- Foot of a table-mounted robot arm; houses the controller.
- Datum: table plane, z = 0, on the joint's vertical axis.
- Table: four M6 on a 95 mm circle, tightened from above.
- Joint above: 71 mm js6 pilot from z = 69.5 to 77.5. Eighteen radial M2.5 threads at z = 73.5, at 15°, 30° and every 20° on; an 85 mm rubber band covers them.
- Controller board: 77 mm round, four M3 on a 68 mm circle, 40 mm of room below it, closed by a 78.4 mm lid seal.
- Brake resistor: 16 × 21 mm, one M3, bursts of 205 to 310 W, 12 W on average.
- Wires run from the board up the axis.
- Sockets at 0°: three M12 at least 25 mm apart, an M8 switch, a 1/4-36 aerial socket.
- Load: 107 N·m peak, as tilt or torque.
- Milk splashes, 0 to 45 °C. Stay within a 150 mm circle.
- 1,000 a year.

The foot has to be stiff, shed heat and hold an H6 socket, so I turn it from 6061 billet and anodise it. At 1,000 a year that avoids a casting tool.

It is 110 mm across at the table and flares in to an 83.6 mm neck. The bolts sit in 10.5 mm pockets sunk through the flare, with 10 mm of metal under each head. A 107 N·m tilt along a diagonal asks 107 / 0.095 = 1,130 N of one bolt, which is little for M6.

The 78 mm bay opens downward. The board screws up against a shoulder at z = 46.1, where its heat can leave. Above it, a 5 mm shelf carries the resistor and leads its heat into the wall; a 24 mm hole lets the wires through.

One side is milled flat 45 mm from the axis, so the sockets seal on a plane. The M12 holes form a triangle, 25.2 mm apart at the closest.

The model, in CadQuery:

```python
"""Base. Its x points out of the port face."""

import math
import cadquery as cq

BASE_HEIGHT = 73.5  # mounting face to the seam of J1
LEAD = 0.4  # lead-in chamfer
GAP = 0.3  # between pieces that pass each other
PITCH = {2: 0.4, 2.5: 0.45, 3: 0.5, 4: 0.7, 5: 0.8}
CLEAR = {2: 2.2, 2.5: 2.8, 3: 3.4, 4: 4.5}
SUNK_SEAT = {2: 4.4, 2.5: 5.5, 3: 6.3, 4: 9.4}  # ISO 15065 countersinks, in which the highest head lies flush
SEAM_SEAT = {2: 3.9, 2.5: 4.75}  # step drills for the seams' screws: they pass the shell's edge
PLAIN_FLOOR = (2.5, 2.5)  # width and thickness of a socket's floor
R = 42.5
BAND = 4.8
SOCKET_R = 35.5
SPIGOT = 4
SEAM_SCREWS = 18
EDGE = BAND / 2  # where the shells end, each side of a seam
SEAT_R = R - 2  # the module's seat in the housing
SPIGOT_R = SEAT_R - GAP
SEAM_ANGLES = [360 / SEAM_SCREWS * (k + 0.5) + 5 * (k == 0) for k in range(SEAM_SCREWS)]  # one stands off, and clocks the seam
POSTS = (45, 135, 225, 315)
FOOT_R, FOOT_H, FLARE_TOP, NECK_R, FOOT_BLEND = 55, 21, 57, 41.8, 4
FOOT_BOLT_R, FOOT_BOLT_D, POCKET_D, POCKET_Z = 47.5, 6.6, 10.5, 10  # four M6
BAY_R = 39
BAY_TOP = 46.1
THROAT_R = 29.5
BAY_POST_R = 34
SHELF_Z, SHELF_T, SHELF_BORE = 52, 5, 12  # carries the brake resistor and leads its heat into the foot
RESISTOR_AT = (-20, 9)
PANEL_X = 45
SMA_THREAD = (6.35, 0.706)  # 1/4-36 UNS
PORTS = {"power": (-19, 12, 12, 1), "lan": (0, 28.5, 12, 1), "io": (19, 12, 12, 1), "switch": (0, 11, 8, 0.5), "aerial": (15, 27, *SMA_THREAD)}  # y, z, thread, pitch


def polar(r, angle):
    return r * math.cos(math.radians(angle)), r * math.sin(math.radians(angle))


def posts(r):
    return [polar(r, a) for a in POSTS]


def chamfered(corners):
    """Corners (r, z) or (r, z, chamfer) as plain points."""
    points = []
    for k, (r, z, *size) in enumerate(corners):
        if not size:
            points.append((r, z))
            continue
        for other in (corners[k - 1], corners[(k + 1) % len(corners)]):
            share = size[0] / math.dist((r, z), other[:2])
            points.append((r + (other[0] - r) * share, z + (other[1] - z) * share))
    return points


def turned(points):
    """A round piece about z, from half its section."""
    return cq.Workplane("XZ").polyline(points).close().revolve(360, (0, 0, 0), (0, 1, 0)).val()


def rod(d, depth):
    """What a drill takes out below a face: depth at full size, then its point."""
    return turned([(0, 0), (d / 2, 0), (d / 2, -depth), (0, -depth - 0.18 * d)])


def tapped(d, depth):
    """A blind thread, with the tap drill's hole under it."""
    core, drilled = (d - PITCH[d]) / 2, depth + 2 * PITCH[d]
    return turned([(0, 0), (d / 2, 0), (d / 2, -depth), (core, -depth), (core, -drilled), (0, -drilled - 0.36 * core)])


def seam_hole(d, depth=5, above=3):
    """The standard countersink's cone, up to the step drill's size."""
    head, step, hole = SUNK_SEAT[d] / 2, SEAM_SEAT[d] / 2, CLEAR[d] / 2
    return turned([(0, above), (step, above), (step, step - head), (hole, hole - head), (hole, -depth), (0, -depth)])


def on_face(points, z, down=False):
    """Places on a face square to z; down if the face looks toward -z."""
    return [cq.Location((x, y, z), (180 * down, 0, 0)) for x, y in points]


def on_rim(r, angles, z=0):
    """Places on a cylinder, each with its z pointing outward."""
    return [cq.Location((0, 0, 0), (0, 0, a)) * cq.Location((r, 0, z), (0, 90, 0)) for a in angles]


def holes(tool, places):
    return cq.Workplane("XY").newObject([tool.moved(place) for place in places])


def spigot_corners():
    """The end of a link, from the shell's edge to the floor of the socket that takes an output flange or an arm tube."""
    return [(SPIGOT_R, -EDGE), (SPIGOT_R, SPIGOT, LEAD), (SOCKET_R, SPIGOT, LEAD), (SOCKET_R, -SPIGOT)]


def flare_arcs():
    """The foot's wall ends in a blend, and that in the flare: where the wall ends, and where the two arcs meet."""
    step = FOOT_R - NECK_R
    r = (step ** 2 + (FLARE_TOP - FOOT_H) ** 2) / (2 * step)
    slope = math.degrees(math.acos(1 - step / (r + FOOT_BLEND)))
    z, (out, rise) = FLARE_TOP - polar(r + FOOT_BLEND, slope)[1], polar(FOOT_BLEND, slope)
    return (FOOT_R, z), (FOOT_R - FOOT_BLEND + out, z + rise)


def base_corners():
    neck = SOCKET_R - PLAIN_FLOOR[0]
    return [(BAY_R, 0, LEAD), (FOOT_R, 0, 0.5), *flare_arcs(), (NECK_R, FLARE_TOP), (NECK_R, BASE_HEIGHT - EDGE, 0.8),
            *[(r, z + BASE_HEIGHT, *c) for r, z, *c in spigot_corners()], (neck, BASE_HEIGHT - SPIGOT), (neck, SHELF_Z + SHELF_T),
            (SHELF_BORE, SHELF_Z + SHELF_T, 1), (SHELF_BORE, SHELF_Z, 1), (THROAT_R, SHELF_Z), (THROAT_R, BAY_TOP), (BAY_R, BAY_TOP)]


points = chamfered(base_corners())
flare = points.index(flare_arcs()[1])
base = (
    cq.Workplane("XZ")
    .moveTo(*points[flare - 2])
    .lineTo(*points[flare - 1])
    .tangentArcPoint(points[flare], relative=False)
    .tangentArcPoint(points[flare + 1], relative=False)
    .polyline(points[flare + 2:] + points[:flare - 2], includeCurrent=True)
    .close()
    .revolve(360, (0, 0, 0), (0, 1, 0))
)
base = (
    base.copyWorkplane(cq.Workplane("XY", origin=(0, 0, FLARE_TOP)))
    .pushPoints(posts(FOOT_BOLT_R))
    .cboreHole(FOOT_BOLT_D, POCKET_D, FLARE_TOP - POCKET_Z)
)
base = base.cut(cq.Workplane("YZ", origin=(PANEL_X, 0, 0)).rect(4 * FOOT_R, 4 * FOOT_R).extrude(FOOT_R))
for y, z, d, _ in PORTS.values():
    base = base.cut(holes(rod(d, PANEL_X - THROAT_R), [cq.Location((PANEL_X, y, z), (0, 90, 0))]))
base = base.cut(holes(tapped(3, 6), on_face(posts(BAY_POST_R), BAY_TOP, down=True)))
base = base.cut(holes(rod(3, SHELF_T), on_face([RESISTOR_AT], SHELF_Z + SHELF_T)))
# the radial screws of the seam, sunk just under the spigot's skin
base = base.cut(holes(seam_hole(2.5), on_rim(SPIGOT_R - 0.1, SEAM_ANGLES, BASE_HEIGHT)))

result = base
```
